One plate carries a ratchet's shaft bearing, both pawls and the stops in a wearable cane controller. From the shaft, x forward and z up, the pawls turn on 5 mm shoulder screws with M4 threads at (±19, 25), and rest on 3 mm pins at (±8.05, 35.6). A 4 mm pin at (17.5, 0) ends the wheel's turn. The bearing is 16 mm across and 5 mm wide, flush with the inner face. Outside lies a side plate with 3.4 mm holes, for M3 screws that thread into this plate, at x = −9, 9 and 22, z = ±9, and 3 mm pin holes at (15.5, ±9). It spans x = −27 to 27, but only from −13.5 below z = 19; behind and below that step the space is free. An arm crosses above z = 35.5 ahead of x = 21, and walls stand above z = 41.5. A pawl takes 250 N, 690 N at worst; the wheel's stop pin takes 940 N, 3.5 mm off the face. Three are made a year.

A pawl meets its tooth correctly only if pivots, rest pins and bearing keep their places, so I mill them all in one set-up from 6 mm plate of aluminium 6061-T6, then anodise it black. The bearing seat and pin holes are plugged for that, as the film would narrow them by about 0.01 mm.

The bearing seat is 5 mm deep and leaves a 1 mm shoulder with a 13 mm opening. It is bored 0.015 mm under size for a press fit. The pins are pressed into reamed holes, and the pivots screw into M4 threads.

The stop pin decides the material. At 940 N, with its overhang, the edge of its hole sees about 290 MPa. That is roughly the alloy's yield, so a hard knock may mark it; acetal, at about 65 MPa, would give way.

The outline follows the room: 40 mm wide round the bearing, stepping back to x = −24.5 above z = 18 for the rear pawl. A 17 mm window between the pivots saves about 4 g.

The part in build123d (millimetres):

```python
"""Pawl plate, drawn flat about the shaft: y points up on the device, and the top, at z = 6, is the inner face."""

from build123d import *

THICK = 6
MAIN_BEARING = (8, 16, 5, 10.6)  # 688: bore, outside, width, inner ring
CAM_BEARING = (15, 21, 4, 17)
LEAD_IN = 0.3
TIGHT = 0.03  # a reamed hole is so much under the pin that is pressed in, and the bearing's seat half as much
BLOCK_SEAT = MAIN_BEARING[1] - TIGHT / 2
DOWEL = 3
DOWEL_SEAT = DOWEL - TIGHT
YOKE_HALF = 27
BLOCK_SCREWS = [(x, z) for x in (-9, 9, 22) for z in (-9, 9)]
BLOCK_DOWELS = [(15.5, -9), (15.5, 9)]
PAWL_PLATE_OUTLINE = [(-13, -13, 2), (YOKE_HALF, -13, 2), (YOKE_HALF, 28, 4), (11, 40, 4), (-11, 40, 4), (-24.5, 29, 4), (-24.5, 18, 3), (-13, 18, 4.5)]
PAWL_PLATE_WINDOW = ((0, 23), 17)  # middle and diameter
BLOCK_RELIEF = 13
STOP_R = 17.5
STOP_D = 4
PAWL_PIVOT = (19, 25)
PAWL_THROW = 4.9
PAWL_STOP_UP = 11.5
CAM_R = CAM_BEARING[1] / 2
DOWN = (Align.CENTER, Align.CENTER, Align.MAX)


def on_top(points, z):
    return [Pos(x, y, z) for x, y in points]


def spot(place, *point):
    return (place * Pos(*point)).position


def outline(corners):
    """A polygon through (x, y) or (x, y, corner radius)."""
    with BuildSketch() as shape:
        Polygon(*[corner[:2] for corner in corners], align=None)
        for x, y, *radius in corners:
            if radius:
                fillet(shape.vertices().sort_by_distance((x, y, 0))[0], radius[0])
    return shape.sketch


def holes(places, d, depth):
    with Locations(*places):
        Cylinder(d / 2, depth, align=DOWN, mode=Mode.SUBTRACT)


def seats(places, d, depth):
    """Reamed or bored holes with a lead-in."""
    holes(places, d, depth)
    with Locations(*places):
        Cone(d / 2, d / 2 + LEAD_IN, LEAD_IN, align=DOWN, mode=Mode.SUBTRACT)


PAWL_PIVOTS = [PAWL_PIVOT, (-PAWL_PIVOT[0], PAWL_PIVOT[1])]
PAWL_STOP = tuple(spot(Pos(*PAWL_PIVOT) * Rot(0, 0, PAWL_THROW), CAM_R - PAWL_PIVOT[0] - DOWEL / 2, PAWL_STOP_UP))[:2]
PAWL_STOPS = [PAWL_STOP, (-PAWL_STOP[0], PAWL_STOP[1])]


def bearing_block(corners):
    extrude(outline(corners), amount=THICK)
    seats([Pos(0, 0, THICK)], BLOCK_SEAT, MAIN_BEARING[2])
    holes([Pos(0, 0, THICK)], BLOCK_RELIEF, THICK)
    holes(on_top(BLOCK_SCREWS, THICK), 3, THICK)
    holes(on_top(BLOCK_DOWELS, THICK), DOWEL_SEAT, THICK)


with BuildPart() as plate:
    bearing_block(PAWL_PLATE_OUTLINE)
    holes(on_top(PAWL_PIVOTS, THICK), 4, THICK)
    seats([Pos(STOP_R, 0, THICK)], STOP_D - TIGHT, THICK)
    seats(on_top(PAWL_STOPS, THICK), DOWEL_SEAT, THICK)
    holes([Pos(*PAWL_PLATE_WINDOW[0], THICK)], PAWL_PLATE_WINDOW[1], THICK)

result = plate.part
```
